A wrist joint senses a nearby hand by capacitance, and this piece is the sensing surface round the joint's plastic cap. Heights are from the axis of the housing's branch, which points to +x.

It lies on a foam layer of 41.8 mm outer radius, which ends at z = 74. Behind the foam is a driven guard that also ends there and must not be touched. Only the guard's own tongue, 6 mm wide, runs on up past z = 78, on the +y side and at up to 41 mm radius. A rubber sleeve starts at a 42.15 mm radius. A 6 mm wide copper tongue, bonded with conductive adhesive, brings the signal to the inside of the surface between z = 75 and 78, on the −y side.

The cap's rim lies in a plane that crosses z = 44.2 on the axis and rises 22.5° toward +x. The cap comes off for service with the surface on it. Cover as much of it as possible. 1,800 a year.

The surface must conduct, bend round the cap and fit in 0.35 mm between foam and sleeve. Copper foil of 0.3 mm does this. It is cut flat by laser and rolled to a 41.8 mm inner radius.

The top edge is at z = 78, 4 mm above the guard. The signal tongue can then be bonded inside the band while its tip stays 1 mm clear of the guard. The guard's tongue passes 0.8 mm inside the band.

The lower edge follows the cap's tilted rim, 1 mm above it, so the foil lifts off with the cap. This makes the band about 50 mm high opposite the branch and 15 mm above it.

It wraps 356°. The open 4°, a gap of 3 mm, lets it be slipped round the cap, and lies at +x, where the band is narrowest and least area is lost.

The part in OpenSCAD (millimetres):

```openscad
// Cap electrode.

$fn = 360;

SEAM_SLANT = 22.5;
seam = 42;
FOIL = 0.3;
CAP_FOIL = [41.8, 25, 78, 356];  // radius, low, high, arc
CAP_FOIL_LIFT = 3;

// Everything under the slanted seam, raised by lift along its normal.
module below_seam(lift = 0, size = 150) {
    translate([0, 0, seam])
        rotate([0, -SEAM_SLANT, 0])
            translate([-size / 2, -size / 2, lift - size])
                cube(size);
}

// Foil or foam, wrapped evenly about +x.
module wrap(radius, low, high, arc, thick = FOIL) {
    rotate([0, 0, -arc / 2])
        rotate_extrude(angle = arc)
            translate([radius, low])
                square([thick, high - low]);
}

difference() {
    rotate([0, 0, 180])
        wrap(CAP_FOIL[0], CAP_FOIL[1], CAP_FOIL[2], CAP_FOIL[3]);
    below_seam(CAP_FOIL_LIFT);
}
```
